Eight pistons at 9 mm pitch must rise and fall as one in a pipette's head, each dragging with up to 0.5 N, and this part joins them to a Ø2.98 pushrod on the axis that is pulled up by 9 N and driven down by at most 26 N. From its underside, the pistons' Ø4.6 heads, 1.5 thick on Ø3 shanks, sit 1.5 up with a rubber strip 67.8 × 4 × 1 squeezed to 0.8 above them; they enter from the front and are shut in by a thin plate with 2.2 mm thread-forming screws at ±18, 6.3 up; the rod's end stands 5.3 up, with a Ø2.3 groove 2 to 3.2 above that end. The case around it is 72 wide and 9.6 deep, a fixed stop above the rod's seat lies 25.7 up and must be met after 15.7 mm of travel, and the head is autoclaved at 121 °C; 5,000 a year.

Any bending here makes the outer doses differ from the inner ones, so stiffness comes first. PPS with 40% glass has about 14 GPa and bears the autoclave. The beam is 70 mm long and 5.3 mm high, with about 70 mm⁴, or 40 at the pistons' slots. Four pistons a side at 0.5 N bend its ends by less than 0.02 mm. A gusset 1.5 mm thick stiffens the middle and ties in the screw bosses.

A channel 2.3 mm high, open at the front, holds the heads and the squeezed strip, so no piston has end play. Slots 3.2 mm wide let the shanks slide in from the same side. Everything opens along the mould's pull.

The bar is moulded over the pushrod. A socket 4.7 mm deep fills the rod's groove, which locks it against the spring's pull. Its top is 10 mm up, so it meets the fixed stop after exactly 15.7 mm.

The model, in build123d:

```python
"""Piston bar."""

from build123d import *

DRAFT, FINE = 1, 0.5  # degrees: usual, and on faces that others rest on
BASE = (Align.CENTER, Align.CENTER, Align.MIN)
HARD_PILOT = 1.9
BOSS = 4.6
PLAY = 0.2
CHANNELS, PITCH = 8, 9
ROW = [(k - (CHANNELS - 1) / 2) * PITCH for k in range(CHANNELS)]
PISTON_SHANK = 3
PISTON_HEAD = 4.6
WALL = 1.5
BAR_LENGTH, BAR_HEIGHT, BAR_SCREW = 70, 10, (18, 6.3)
CUSHION_LENGTH = 67.8
CUSHION_GAP = 0.8
CHANNEL_TOP = 2 * WALL + CUSHION_GAP
BEAM = CHANNEL_TOP + WALL
BAR_FACE = -PISTON_HEAD / 2
GUIDE, PUSHROD, PUSHROD_LENGTH = 3, 2.98, 60
GROOVE, CLIP_Z, CLIP_WIDTH, KEY_Z, KEY_WIDTH = 2.3, 58.2, 0.65, 2, 1.2


def pull(start, end, taper=DRAFT, both=False, mode=Mode.ADD):
    """Extrudes the last front-view sketch from y = start to y = end; its walls lean in by the draft."""
    plain = extrude(amount=start - end, mode=Mode.PRIVATE).moved(Pos(Y=start)).solids()
    neutral = Plane((0, start, 0), z_dir=(0, end - start, 0))
    drafted = [s.draft(s.faces().filter_by(Plane.XZ, reverse=True), neutral, taper) for s in plain]
    add(drafted + [s.mirror(neutral) for s in drafted if both], mode=mode)


def turned(*points):
    """A round body about Z from its (radius, height) outline."""
    with BuildPart() as body:
        with BuildSketch(Plane.XZ):
            Polygon(*points, align=None)
        revolve()
    return body.part


def span(width, low, top, x=0):
    """A front-view rectangle between two heights."""
    with Locations((x, (low + top) / 2)):
        Rectangle(width, top - low)


def spots(places, diameter):
    """Circles of one size."""
    with Locations(*places):
        Circle(diameter / 2)


def make_pushrod():
    r = PUSHROD / 2
    with BuildPart() as rod:  # the lower groove keys it in the bar, the upper takes an E-clip DIN 6799 2.3
        Cylinder(r, PUSHROD_LENGTH, align=BASE)
        chamfer(rod.edges().sort_by(Axis.Z)[-1], 0.3)
        for z, width in ((KEY_Z, KEY_WIDTH), (CLIP_Z, CLIP_WIDTH)):
            add(make_ring(GROOVE, GUIDE, z, z + width), mode=Mode.SUBTRACT)
    return rod.part


def make_ring(bore, outside, low, top):
    return turned((bore / 2, low), (outside / 2, low), (outside / 2, top), (bore / 2, top))


x, z = BAR_SCREW
with BuildPart() as bar:
    for y in (BAR_FACE, WALL - BAR_FACE):
        with BuildSketch(Plane.XZ):
            span(BAR_LENGTH, 0, BEAM)
            spots([(-x, z), (x, z)], BOSS)
        pull(0, y, FINE)
    with BuildSketch(Plane.XZ):  # gusset
        Polygon((-x, BEAM - 1), (x, BEAM - 1), (x, z + 1), (3, BAR_HEIGHT - 0.5), (-3, BAR_HEIGHT - 0.5), (-x, z + 1), align=None)
    extrude(amount=WALL / 2, both=True)
    with BuildSketch(Plane.XZ):  # socket of the pushrod
        span(6.4, BEAM - 0.5, BAR_HEIGHT)
    extrude(amount=3, both=True)
    with BuildSketch(Plane.XZ):  # channel for the pistons' heads and the cushion
        span(CUSHION_LENGTH + PLAY, WALL, CHANNEL_TOP)
    pull(0.1 - BAR_FACE, BAR_FACE - 1, -FINE, mode=Mode.SUBTRACT)
    with BuildSketch():
        with Locations(*[(x, -2) for x in ROW]):
            SlotCenterToCenter(4, PISTON_SHANK + 0.2, rotation=90)
    extrude(amount=2 * WALL - 1, mode=Mode.SUBTRACT)
    with BuildSketch(Plane.XZ):
        spots([(-x, z), (x, z)], HARD_PILOT)
    extrude(amount=5, both=True, mode=Mode.SUBTRACT)
    add(make_pushrod().moved(Pos(Z=BEAM)), mode=Mode.SUBTRACT)

result = bar.part
```
